- Covers the top of a drone's flight board and clamps it to the case's lower half, which is 40 mm square with 4 mm corners.
- Datum: centre of the board's top face, x to the pin side, y aft.
- Board: 36 mm square, holes on a 30.5 mm square. Thread-forming screws of 1.6 mm come up through them and stand 3.2 mm above the board.
- Sockets along the edges, up to 2.8 mm high: two at the front at x ±6.5, plugs 6 mm wide; one on the -x edge at y = 0, plug 9 mm wide.
- A block of angled pins leaves on the +x side, centred at y = 1.5. It is 15.3 mm wide, 8 mm high and starts at x = 9.8.
- A 2 g radio receiver is taped on top. Keep the lid under 6 mm high.
- 3,000 a year.

The pin block is taller than the lid may be, so the lid cannot close over it. It is cut away there through wall and roof, from x = 8.3 outward and 15.8 mm wide. The rest is a shell 4.6 mm high with 1.2 mm walls and 3° draft, which leaves 3.4 mm over the board.

Polycarbonate suits it: the shell stays tough although it is cut open on three sides, and it takes screws cut straight into it. It is injection moulded.

Four posts, about 4.6 mm across, reach down to the board and clamp it. Each has a 1.35 mm pilot hole 3.8 mm deep, so a screw that stands 3.2 mm up does not bottom. A thin rib ties each post to the corner behind it.

The plug openings are notches 3 mm deep from the rim, 6.6 and 10.6 mm wide, and slightly wider at the rim. They are open below, so the lid drops over fitted sockets.

The model, in CadQuery:

```python
"""Case lid."""

import math
import cadquery as cq

SIDES = (1, -1)
FC = (36, 36, 1.6)
FC_SQUARE = 30.5
CASE = 40
CASE_R = 4
CASE_WALL = 1.2
CASE_DRAFT = 3
CASE_HIGH = 4.6
BOSS_D = 5.2
CORNER_RIB = (2.6, 0.7)
CASE_PILOT = (1.35, 3.8)
PIN_PITCH = 2.54
PIN_X = 15.2
PIN_Y = 1.5
PORT_X = 6.5
RX_PORT_Y = 0


def case_shell(height, inset=0):
    """The outside of a case half, or with inset the room in it; its rim lies on z = 0 and its floor at +z."""
    outline = cq.Sketch().rect(CASE - 2 * inset, CASE - 2 * inset).vertices().fillet(CASE_R - inset)
    return (
        cq.Workplane("XY")
        .placeSketch(outline)
        .extrude(height - inset, taper=CASE_DRAFT)
        .faces(">Z")
        .edges()
        .fillet(1.6 - inset)
    )


def case_notch(width, depth):
    return [(-width / 2 - 0.3, 0), (width / 2 + 0.3, 0), (width / 2, depth), (-width / 2, depth)]


def at_bosses(solid):
    return cq.Workplane("XY").rarray(FC_SQUARE, FC_SQUARE, 2, 2).eachpoint(lambda loc: solid.moved(loc))


def is_boss_foot(edge):
    on_floor = abs(edge.Center().z - (CASE_HIGH - CASE_WALL)) < 0.01
    return on_floor and edge.geomType() == "CIRCLE" and edge.Length() > 10


boss = cq.Solid.makeCone(BOSS_D / 2 - 0.3, BOSS_D / 2 - 0.24, CASE_HIGH - CASE_WALL + 0.3)
pilot = cq.Solid.makeCone(CASE_PILOT[0] / 2 + 0.03, CASE_PILOT[0] / 2 - 0.03, CASE_PILOT[1])

lid = (
    case_shell(CASE_HIGH)
    .cut(case_shell(CASE_HIGH, CASE_WALL))
    .union(at_bosses(boss))
    .cut(at_bosses(pilot))
)
lid = lid.edges().filter(is_boss_foot).fillet(0.3)

ribs = (
    cq.Workplane(cq.Plane(origin=(0, 0, CASE_HIGH - CASE_WALL + 0.1), xDir=(1, 0, 0), normal=(0, 0, -1)))
    .polarArray(FC_SQUARE / math.sqrt(2) + 3, 45, 360, 4)
    .rect(*CORNER_RIB)
    .extrude(CASE_HIGH - CASE_WALL - 0.5, taper=0.5)
)
lid = lid.union(ribs)

for s in SIDES:  # the two four-pin ports
    port = (
        cq.Workplane("XZ", origin=(s * PORT_X, -FC[1] / 2, 0))
        .polyline(case_notch(6.6, 3))
        .close()
        .extrude(3)
    )
    lid = lid.cut(port)

# receiver port
receiver_port = (
    cq.Workplane("YZ", origin=(-FC[0] / 2, RX_PORT_Y, 0))
    .polyline(case_notch(10.6, 3))
    .close()
    .extrude(-3)
)
pin_opening = (
    cq.Workplane("YZ", origin=(PIN_X - 2.7 * PIN_PITCH, PIN_Y, 0))
    .polyline(case_notch(6 * PIN_PITCH + 0.6, CASE_HIGH + 1))
    .close()
    .extrude(CASE / 2)
)
lid = lid.cut(receiver_port).cut(pin_opening)

result = lid
```
